A gear pinion in a robot's elbow runs in two angular contact bearings, mounted back to back. Their outer rings must be held apart by an exact distance, or the preload is wrong.

- Bearings: 15 x 35 x 11 mm, in a 35 mm bore in aluminium.
- Length over the pair: 26 mm.
- On the shaft, between the inner rings, turns a spacer 20 mm across and 3.98 mm long.
- The preload comes from the inner gap being 0.02 mm shorter than the outer.
- Peak thrust: about 3 kN, either way.
- Oil bath, up to 2,700 rpm.
- One per robot, 2,000 robots a year.

Only one size has to be exact. The outer gap is 26 − 2 x 11 = 4.00 mm, and with 3.98 mm inside that gives the 0.02 mm of preload, provided that the inner and outer ring faces of each bearing lie flush once its play is taken up. The 7202 BEP bearings used here are not ground for that, and their offset can exceed the preload itself. So it must be measured for each pair, and the inner spacer ground shorter or left longer than 3.98 mm to suit; this ring stays at 4.00 mm. A turned face will not hold hundredths reliably, so the ring is turned from C45 and then ground to length.

The outside is 34.9 mm, so it drops into the 35 mm bore by hand and is still guided well enough to lie square on the rings. The bore is 29 mm, which leaves 4.5 mm all round the turning spacer.

That makes a wall of 2.95 mm with an area of 296 mm². At 3 kN it carries 10 MPa, so it does not shorten noticeably and needs no hardening. The edges are broken by 0.3 mm, so that no burr gets between the ground faces and the bearing rings. It is blackened against rust in store.

CAD program (build123d, mm):

```python
"""J4 outer spacer."""

import math
from dataclasses import dataclass
from build123d import *

LEAD_IN = 0.5
PRELOAD = 0.02  # the inner spacer of a back-to-back pair of bearings is so much shorter than what parts their outer rings
QUENCH = 0.05  # a hardened tooth strays by so much


def polar(radius, angle, about=(0, 0)):
    return about[0] + radius * math.cos(math.radians(angle)), about[1] + radius * math.sin(math.radians(angle))


def spun(points, place=Location(), mode=Mode.ADD):
    """Revolves the corners (radius, z) about the z of a place."""
    section = Face(Wire.make_polygon([(r, 0, z) for r, z in points]))
    revolve(place * section, Axis.Z.located(place), mode=mode)


def machine(features):
    for feature in features:
        feature.cut()


@dataclass
class Turned:
    """A turned piece: (diameter, length) outside and inside from z = 0 up, every edge broken."""
    outside: list
    inside: list
    edge: float = LEAD_IN
    bevel: float = 0  # a larger chamfer at the top
    nose: float = 0  # depth of a 20 degree lead-in at the bottom, for the lip of a seal

    @property
    def length(self):
        return sum(length for _, length in self.outside)

    def line(self, steps, side):
        points, z = [], 0
        for k, (diameter, length) in enumerate(steps):
            r = diameter / 2
            drops = [side * (r - steps[n][0] / 2) if 0 <= n < len(steps) else math.inf for n in (k - 1, k + 1)]
            low, high = (max(0, min(self.edge, drop / 2, length / 3)) for drop in drops)
            if self.bevel and side > 0 and k == len(steps) - 1:
                high = self.bevel
            if self.nose and side > 0 and k == 0:
                points += [(r - self.nose, 0), (r, self.nose / math.tan(math.radians(20)))]
            else:
                points += [(r - side * low, z), (r, z + low)] if low else [(r, z)]
            z += length
            points += [(r, z - high), (r - side * high, z)] if high else [(r, z)]
        return points

    def revolve(self):
        bore = self.line(self.inside, -1) if self.inside else [(0, 0), (0, self.length)]
        spun(self.line(self.outside, 1) + bore[::-1])


@dataclass
class Spur:
    """A spur gear with teeth from z = 0 to width, then a hub; the recess takes an end screw (both: diameter, length)."""
    module: float
    teeth: int
    width: float
    bore: float
    hub: tuple = ()
    recess: tuple = ()

    @property
    def backlash(self):
        """Of one gear: a pair keeps 0.04 modules where both have strayed the tight way."""
        return 0.02 * self.module + QUENCH

    @property
    def blank(self):
        steps = [(self.module * (self.teeth + 2), self.width)] + ([self.hub] if self.hub else [])
        mouth = [self.recess] if self.recess else []
        return Turned(steps, mouth + [(self.bore, sum(s[1] for s in steps) - sum(s[1] for s in mouth))], 0.3)

    def section(self):
        pressure, pitch = math.radians(20), self.module * self.teeth / 2
        base, root, tip = pitch * math.cos(pressure), pitch - 1.25 * self.module, pitch + self.module

        def half(r):
            roll = math.acos(min(base / r, 1))
            thick = (math.pi * self.module / 2 - self.backlash) / (2 * pitch)
            return math.degrees(thick + math.tan(pressure) - pressure - math.tan(roll) + roll)

        edges, step, foot = [], 360 / self.teeth, max(base, root)
        for k in range(self.teeth):
            rise, fall = ([polar(r, k * step + side * half(r)) for r in (root, foot, pitch, tip)] for side in (-1, 1))
            edges += [Edge.make_three_point_arc(*flank[1:]) for flank in (rise, fall)]
            edges += [Edge.make_line(*flank[:2]) for flank in (rise, fall) if foot > root]
            edges += [Edge.make_line(rise[3], fall[3]), Edge.make_line(fall[0], polar(root, (k + 1) * step - half(root)))]
        return Face(Wire(edges))


@dataclass
class Hypoid:
    """A bought high-ratio hypoid set with a pinion of one start, and the pinion's mounting."""
    ratio: int
    ring: tuple  # inner and outer diameter of the teeth
    offset: float
    head: float  # diameter of the pinion
    lead: float  # of its tooth; negative for a left hand
    depth: float  # of the teeth
    play: float  # of the ring's gaps, a side
    collar: float  # length of the pinion's thick part in front of its bearings
    bearing: tuple
    span: float  # over both bearings
    reach: float  # from the mouth of their bore to the ring's axis
    wheel: Spur

    @property
    def mesh(self):
        """Toe, middle and heel of the teeth, along the pinion from the ring's axis."""
        toe, heel = (math.sqrt(d ** 2 / 4 - self.offset ** 2) for d in self.ring)
        return toe, (toe + heel) / 2, heel

    @property
    def height(self):
        """Of the pinion's axis over the tips of the ring's teeth."""
        return self.head / 2 - self.depth

    @property
    def shim(self):
        """DIN 988, under the outer ring of the front bearing."""
        return self.bearing[1] - 10, self.bearing[1], 0.5

    def tooth(self, foot, top, play=0.0):
        """Corners (across, up) of the pinion's tooth between two shares of the depth from the pitch line."""
        return [(side * (abs(self.lead) / 4 + play - up * self.depth * math.tan(math.radians(22.5))), up * self.depth)
                for side, up in ((-1, foot), (-1, top), (1, top), (1, foot))]


ELBOW_UP = 200
FOREARM_LENGTH = 640
J5 = (-FOREARM_LENGTH, 0)  # y and z in the forearm
SHAFT_BEARING = (15, 35, 11)  # hypoid pinions and cross shaft: C0 4.65 kN, twice the wrist pinions' equivalent load at peak torque
SHAFT_COLLAR = 20
GEAR_FACE = 75
GEAR_DEPTH = 23
J4_WHEEL = Spur(1, 60, 8, 8, (20, 7))
J4_HYPOID = Hypoid(40, (84, 116), 30, 20, -5.29, 3.2, 0.09, 4, SHAFT_BEARING, 26, ELBOW_UP - GEAR_FACE - GEAR_DEPTH, J4_WHEEL)
WRIST_FACE = -502
WRIST_WHEEL = Spur(0.6, 51, 8, 8, (SHAFT_COLLAR, 12))
WRIST_MOUTH = WRIST_FACE - 28
J5_HYPOID = Hypoid(41, (63, 76), 24, 15, -4.04, 2, 0.02, 14, SHAFT_BEARING, 56, WRIST_MOUTH - J5[0], WRIST_WHEEL)


def spacer(inside, outside, length):
    """Ground to the length that preloads a pair of bearings."""
    return Turned([(outside, length)], [(inside, length)], 0.3)


def spacers(hypoid):
    bore, outside, width = hypoid.bearing
    gap = hypoid.span - 2 * width
    return {"inner": spacer(bore + 0.2, bore + 5, gap - PRELOAD), "outer": spacer(outside - 6, outside - 0.1, gap)}


SPACERS = {(joint, side): piece for joint, hypoid in (("J4", J4_HYPOID), ("wrist", J5_HYPOID)) for side, piece in spacers(hypoid).items()}
turned = SPACERS["J4", "outer"]
cuts = ()
o_ring_groove = None

with BuildPart() as piece:
    turned.revolve()
    if o_ring_groove:
        root, start, width = o_ring_groove
        spun([(root / 2, start), (root, start), (root, start + width), (root / 2, start + width)], mode=Mode.SUBTRACT)
    machine(cuts)

result = piece.part
```
